Origin: where the pitch axis (y) crosses the roll axis (x, tool toward −x). This body swings ±120° in the forearm's fork and holds the roll drive.

- Fork: gap 78 wide, at full width to 63 behind the axis, and 81 wide beyond 35 above and below it; tips rounded 47.5 about the axis, the far one with a 3 mm zeroing slot.
- Near side: pitch reducer's output, 40 across, seat y −26, eight M4 on 27; its fixed body, 60 across, reaches in to y −29.
- Far side: ball bearing 52 outside, y 26 to 33; lip seal 55 outside, y 33.5 to 37.5; cable sleeve's collar, 51.7 × 2, inside the bearing, with a 2 mm pin 23 from the axis.
- Front: roll drive's flange, 70 across, seat x −54, six M3 on 64, none on the y axis; 55 mm hub behind it. Motor 40 square and 55 across its corners, x −48 to 44, its leads leaving at the far side.
- A 78 mm nose starts at x −59.

Load: 7 kg at 86 mm; peak 29 N m. IP65. 800 yearly.

The roll motor fills the middle, so the body is a shell round it: a cored A356 sand casting, parted at y = 0 and milled from three sides.

The room is 44 mm square, which leaves the motor 2 mm on each side and 1.1 mm at its corners. A shallow groove on the far side lets its leads slide in with it from the front; they come out through the bearing's bore. More is hollowed out above and below the motor to save mass at the end of the arm. The flanks are milled flat at ±37.5 mm, 1.5 mm clear of the fork. The tail is rounded and stays within about 58 mm of the pitch axis, so it turns inside the 63 mm.

Only 4 mm of wall lies between the motor's room and the pitch reducer. Its eight M4 screws go in from the room and are countersunk, so no head meets the motor.

A 12 mm datum bore is cut with the reducer's seat. The bearing's seat opposite is centred on it, which keeps the two sides of the joint in line.

CAD program (CadQuery, mm):

```python
"""Wrist housing."""

import math
import cadquery as cq

DRAFT = 1.5
LEAD_IN = 0.5
IDLE_FLOAT = 0.5  # the reducer locates a joint, so one ring of its idle bearing is free to slide
DATUM_D = 12  # bored with a reducer's seat; the idle bearing's seat opposite is centred on it
ZERO_SLOT = 3  # each joint has a slot on both sides of its gap; one key drops into both at its zero
PITCH = {3: 0.5}
CLEAR = {4: 4.5}
DRILL_POINT = 140
FORK_R = 47.5
FORK_FLOOR = 45.5
J5_BEARING, J5_IDLE_SEAL = (40, 52, 7), (45, 55, 4)
WRIST_HALF, WRIST_FACE, WRIST_TAIL, NOSE_D, NOSE_H, WRIST_ROOM, WRIST_NECK = 37.5, -59, 53, 78, 22, 44, -51
WRIST_GIRTH = [(NOSE_D / 2 + 2, -65), (NOSE_D / 2 + 2, -47), (52, -14), (52, 14), (39, WRIST_TAIL + 2)]
WRIST_HOLLOW = [(-40, 18), (-28, 35, 8), (12, 35, 20), (43, 23, 3)]  # above and below the motor
WRIST_FLAT, LEAD_GROOVE = -51.5, (10, 2)  # where the flats begin, and the way for the J6 motor's leads

# Strain-wave units; bolts: pitch circle, count, thread
J5_UNIT = dict(out_d=40, length=19.5, out_bolts=(27, 8, 4), body_d=60)  # 26.5 long: output 8, flat cup set 12.5, input bearing and seal 6
J6_UNIT = dict(flange_d=70, flange_bolts=(64, 8, 3))
J6_ADAPTER = (2, 8, 55)  # flange, overall thickness, hub
J5_SLEEVE = (26, 30, 51.7, 2, 28, 0)
SLEEVE_PIN = (2, 6)
SLEEVE_PIN_AT = (0, -23)


def near(y, x=0, z=0):
    return cq.Plane((x, -y, z), (1, 0, 0), (0, -1, 0))


def far(y, x=0, z=0):
    return cq.Plane((x, y, z), (-1, 0, 0), (0, 1, 0))


def front(x, y=0, z=0):
    return cq.Plane((x, y, z), (0, -1, 0), (-1, 0, 0))


def rear(x, y=0, z=0):
    return cq.Plane((x, y, z), (0, 1, 0), (1, 0, 0))


def polar(r, angle):
    return r * math.cos(math.radians(angle)), r * math.sin(math.radians(angle))


def slope(run, angle=DRAFT):
    return run * math.tan(math.radians(angle))


def rounded(plane, corners):
    """A polygon through (x, y) or (x, y, corner radius); its first corner is sharp."""
    points = [cq.Vector(c[0], c[1]) for c in corners]
    outline = cq.Workplane(plane).moveTo(points[0].x, points[0].y)
    for k in range(1, len(corners)):
        p = points[k]
        if len(corners[k]) == 2:
            outline = outline.lineTo(p.x, p.y)
            continue
        r = corners[k][2]
        a, b = (points[k - 1] - p).normalized(), (points[(k + 1) % len(points)] - p).normalized()
        half = a.getAngle(b) / 2
        start, end = p + a * (r / math.tan(half)), p + b * (r / math.tan(half))
        middle = p + (a + b).normalized() * (r / math.sin(half) - r)
        outline = outline.lineTo(start.x, start.y).threePointArc((middle.x, middle.y), (end.x, end.y))
    return outline.close()


def turn(profile, at):
    """Revolves a profile of (radius, height) about the z axis of a frame."""
    solid = rounded("XZ", profile).revolve(360, (0, 0, 0), (0, 1, 0)).val()
    return cq.Workplane(obj=solid.moved(cq.Location(at)))


def bore(at, steps):
    """A stepped bore that goes down from the frame at. Steps: (diameter, depth), with "H7" on a seat, which has a lead-in."""
    profile, top = [(0, 1), (steps[0][0] / 2 + LEAD_IN * (len(steps[0]) > 2), 1)], 0
    for d, depth, *fit in steps:
        if fit:
            profile += [(d / 2 + LEAD_IN, -top), (d / 2, -top - LEAD_IN)]
        elif top:
            profile.append((d / 2, -top))
        profile.append((d / 2, -depth))
        top = depth
    return turn([*profile, (0, -top)], at)


def tapped(at, spots, d, depth):
    """Tapped holes that go down from the frame at, with room for the tap below the thread."""
    core, drilled = (d - PITCH[d]) / 2, depth + 2 * PITCH[d]
    hole = turn(
        [(0, 0), (d / 2, 0), (d / 2, -depth), (core, -depth), (core, -drilled), (0, -drilled - slope(core, 90 - DRILL_POINT / 2))],
        cq.Plane.XY(),
    ).val()
    return cq.Workplane(at).pushPoints(spots).eachpoint(lambda loc: hole.moved(loc), True)


J5_OUT_Y = FORK_FLOOR - J5_UNIT["length"]
J6_LEDGE_X = WRIST_FACE + 5
J5_SLEEVE_DEPTH = J5_IDLE_SEAL[2] + IDLE_FLOAT + J5_BEARING[2] + IDLE_FLOAT + J5_SLEEVE[3]
j6_circle, j6_count, j6_thread = J6_UNIT["flange_bolts"]
J6_BOLTS = [polar(j6_circle / 2, 360 * k / j6_count) for k in range(j6_count) if k % (j6_count // 2)]  # the two of the eight on the y axis, where the wall is thinnest, are left out


def wrist_skin():
    skin = (
        rounded("XZ", [(-70, -42), (12, -42, 60), (WRIST_TAIL, -28, 10), (WRIST_TAIL, 28, 10), (12, 42, 60), (-70, 42)])
        .extrude(45, taper=DRAFT)
        .mirror("XZ", union=True)
    )
    first, neck, *hub, last = WRIST_GIRTH
    skin = skin.intersect(turn([(0, first[1]), first, (*neck, 20), *[(*p, 40) for p in hub], last, (0, last[1])], rear(0)))
    for side in (1, -1):
        flat = [
            (WRIST_FLAT, side * WRIST_HALF),
            (70, side * WRIST_HALF),
            (70, side * 60),
            (WRIST_FLAT - 1.5, side * 60),
            (WRIST_FLAT, side * (WRIST_HALF + 5)),
        ]
        skin = skin.cut(cq.Workplane("XY").polyline(flat).close().extrude(60, both=True))
    return skin.cut(cq.Workplane(front(WRIST_FACE)).circle(50).extrude(20))


def wrist_room():
    half, (width, depth) = WRIST_ROOM / 2, LEAD_GROOVE
    room = (
        cq.Workplane(front(WRIST_TAIL - 6))
        .rect(WRIST_ROOM, WRIST_ROOM)
        .extrude(WRIST_TAIL - WRIST_FACE)
        .edges("|X")
        .fillet(6)
        .faces(">X")
        .edges()
        .fillet(3)
    )
    groove = (
        cq.Workplane(front(0))
        .center(-(half + depth) / 2, 0)
        .rect(half + depth, width)
        .extrude(-WRIST_FACE)
        .edges("|X")
        .fillet(1.5)
    )
    hollow = rounded("XZ", [*WRIST_HOLLOW, *[(x, -z, *r) for x, z, *r in reversed(WRIST_HOLLOW)]]).extrude(half - 3, both=True)
    return room.union(groove).union(hollow)


wrist = wrist_skin().cut(wrist_room())
wrist = wrist.cut(cq.Workplane(front(WRIST_NECK)).circle(NOSE_D).circle(NOSE_D / 2).extrude(NOSE_H))

# J5 seat
wrist = wrist.cut(bore(near(WRIST_HALF), [(J5_UNIT["body_d"] + 3, WRIST_HALF - J5_OUT_Y - 2), (J5_UNIT["out_d"], WRIST_HALF - J5_OUT_Y, "H7")]))

# datum
wrist = wrist.cut(bore(near(J5_OUT_Y), [(DATUM_D, J5_OUT_Y - WRIST_ROOM / 2 + 2, "H7")]))

# bearing seat
wrist = wrist.cut(bore(far(WRIST_HALF), [(*J5_IDLE_SEAL[1:], "H7"), (J5_BEARING[1], J5_SLEEVE_DEPTH, "H7"), (41, WRIST_HALF - WRIST_ROOM / 2 + 4)]))

# J6 seat
wrist = wrist.cut(bore(front(WRIST_FACE), [(J6_UNIT["flange_d"], J6_LEDGE_X - WRIST_FACE, "H7"), (J6_ADAPTER[2] + 1, 12)]))

# J5 zero
wrist = wrist.cut(cq.Workplane(far(WRIST_HALF - 2, -FORK_R)).center(-0.5, 0).slot2D(7 + ZERO_SLOT, ZERO_SLOT).extrude(4))

# J5 bolts
circle, count, thread = J5_UNIT["out_bolts"]
wrist = (
    wrist.copyWorkplane(cq.Workplane(far(-WRIST_ROOM / 2)))
    .polarArray(circle / 2, 180 / count, 360, count)
    .cskHole(CLEAR[thread], 9, 90, depth=J5_OUT_Y - WRIST_ROOM / 2)
)

# sleeve pin
wrist = (
    wrist.copyWorkplane(cq.Workplane(far(WRIST_HALF - J5_SLEEVE_DEPTH)))
    .pushPoints([SLEEVE_PIN_AT])
    .hole(*SLEEVE_PIN)
)

# J6 bolts
wrist = wrist.cut(tapped(front(J6_LEDGE_X), J6_BOLTS, j6_thread, 8))

result = wrist
```
